Under a drone's hub run two aluminium rails, 10 mm in diameter. Each needs its open rear end capped, and at the same place the battery's lead must be kept from rubbing on the landing legs.

Datum: the rail's axis and its end. The lead is 7 mm thick with a soft silicone jacket. It should run parallel to the rail, 22 mm to the side of its axis. The crew lays it in and takes it out at each battery change, with one hand and without tools. The only load is a tug on the lead. One design must serve both sides. Make 100 a year.

Cap and clip are one profile 12 mm thick, so a single PA12 powder print does both jobs. Turned half round on the rail's axis, the same piece fits the other side.

The cap is 17 mm across, with a 10.4 mm bore that leaves 0.2 mm all round for glue. The bore is 10 mm deep, and the remaining 2 mm closes the rail. Powder printing scatters by about 0.3 mm, so a bore drawn at 10.1 mm could come out at 9.8 mm and not go on. Drawn at 10.4 mm, it comes out between 10.1 and 10.7 mm, and thick epoxy fills the gap of up to 0.35 mm all round.

A 9 mm wide arm leads to a ring centred 22 mm from the rail. Its 8 mm hole holds the 7 mm lead loosely. The mouth is only 6 mm wide, so the soft jacket is pressed in by 1 mm and does not fall out by itself, whichever way the mouth faces. The ring's 3 mm wall need not flex, because the lead gives way. Left sharp, the mouth's outer corners would stand at about 65°, and at each battery change they could nick the jacket of a live lead. So all corners of the profile are rounded by 1 mm, and the edges at the piece's two ends, those of the mouth and the 8 mm hole among them, by 0.8 mm. Between its rounded corners the mouth is still 6 mm wide.

CAD program (build123d, mm):

```python
"""Rail clip."""

from functools import cache
from build123d import *

SUB = Mode.SUBTRACT
UP = (Align.CENTER, Align.CENTER, Align.MIN)
PRINTED_GLUE_PLAY = 0.4  # powder printing scatters by 0.3
CORNER_ROUND, END_ROUND = 1, 0.8  # the ends take less, so that their rounding can run on round the corners
RAIL_D = 10
RAIL_EYE_D = 17


@cache
def make_rail_clip():
    """It caps the rail's rear end, and its open ring keeps the battery's lead off the legs. The rail lies along z and ends at z = 10."""
    with BuildPart() as part:
        with BuildSketch():
            Circle(RAIL_EYE_D / 2)
            Rectangle(20, 9, align=(Align.MIN, Align.CENTER))
            with Locations((22, 0)):
                Circle(7)
                Circle(4, mode=SUB)
            with Locations((22, -4)):
                Rectangle(6, 8, mode=SUB)
        extrude(amount=12)
        # the lead's soft jacket is pressed in over these edges
        fillet(part.edges().filter_by(Axis.Z), CORNER_ROUND)
        levels = part.edges().group_by(Axis.Z)
        fillet(levels[0] + levels[-1], END_ROUND)
        Cylinder((RAIL_D + PRINTED_GLUE_PLAY) / 2, 10, align=UP, mode=SUB)
    return part.part


result = make_rail_clip()
```
